- In a robot's fork-shaped forearm, a 200 W motor drives the wrist by a toothed belt. This part mounts the motor and sets the belt's tension.
- Origin: motor axis, y toward the wrist joint 124.4 mm away. Adjustment: 1.5 mm each way along y.
- It lies in a milled pocket 82 mm wide, from y = −42 to 32, with corners of R 9.5. The floor is open over the middle 62 mm for the pocket's whole length, with corners of R 8.2, leaving a ledge 10 mm wide on each side.
- The ledges have M4 threads at (±35.5, ±12).
- The motor, 60 mm square with its corners rounded to an 80 mm circle, hangs through the opening with its face level with the ledges. It has a centring rim 50 mm across and 3 mm high, a 7.5 mm flange, and four M4 clearance holes on a 70 mm circle at 45°.
- The belt runs just above; its pull is near 135 N at the motor's peak torque.
- 300 a year, under a sealed cover.

The pocket leaves only two narrow ledges to stand on, so the plate bridges the opening and the motor hangs from it. I laser cut it from 4.76 mm S235, which is stiff over the 62 mm gap and holds M4 threads, then zinc plate it.

It is 81 mm wide, so the pocket guides it with 0.5 mm on each side while the belt is tensioned. Along the belt it measures 59 mm and has 2.5 mm free toward the wrist, more than the 1.5 mm of adjustment. The corners are cut off at a slant to clear the pocket's R 9.5.

The motor has less room than the plate. Toward the wrist its corners meet the R 8.2 corners of the opening after 1.1 mm, 0.4 mm short of the adjustment. So I have asked the fork's designer to mill the opening's corners to R 5, which leaves the motor nearly 0.5 mm at full travel. The plate itself needs nothing for this, as its slots already allow the full 1.5 mm.

Four slots along y, 4.5 mm wide with 3 mm of travel, give the adjustment. A 50.3 mm hole centres the motor. The motor's screws enter from its own flange and end inside the plate's thickness, so nothing stands up under the belt.

The model, in CadQuery:

```python
"""J5 motor plate."""

import cadquery as cq

CLEARANCE = {3: 3.4, 4: 4.5, 5: 5.5, 6: 6.6, 8: 9, 10: 11, 12: 13.5, 14: 15.5}  # ISO 273 medium

# AC servo motor, 60 frame
PILOT = 50
CIRCLE = 70
SCREW = 4

MOTOR_PLATE_T = 4.76
SLOT = 3

edge = [
    (28.5, -29.5),
    (40.5, -18),
    (40.5, 18),
    (28.5, 29.5),
    (-28.5, 29.5),
    (-40.5, 18),
    (-40.5, -18),
    (-28.5, -29.5),
]

# A plate round the motor's axis; its slots set the belt's tension.
# A thread is drawn at its outside diameter.
result = (
    cq.Workplane("XY")
    .polyline(edge)
    .close()
    .extrude(MOTOR_PLATE_T)
    .edges("|Z")
    .fillet(3)
    .faces(">Z")
    .workplane(origin=(0, 0, 0))
    .circle(PILOT / 2 + 0.15)
    .cutThruAll()
    .polarArray(CIRCLE / 2, 45, 360, 4)
    .circle(SCREW / 2)
    .cutThruAll()
    .rarray(2 * 35.5, 2 * 12, 2, 2)
    .slot2D(SLOT + CLEARANCE[4], CLEARANCE[4], 90)
    .cutThruAll()
)
```
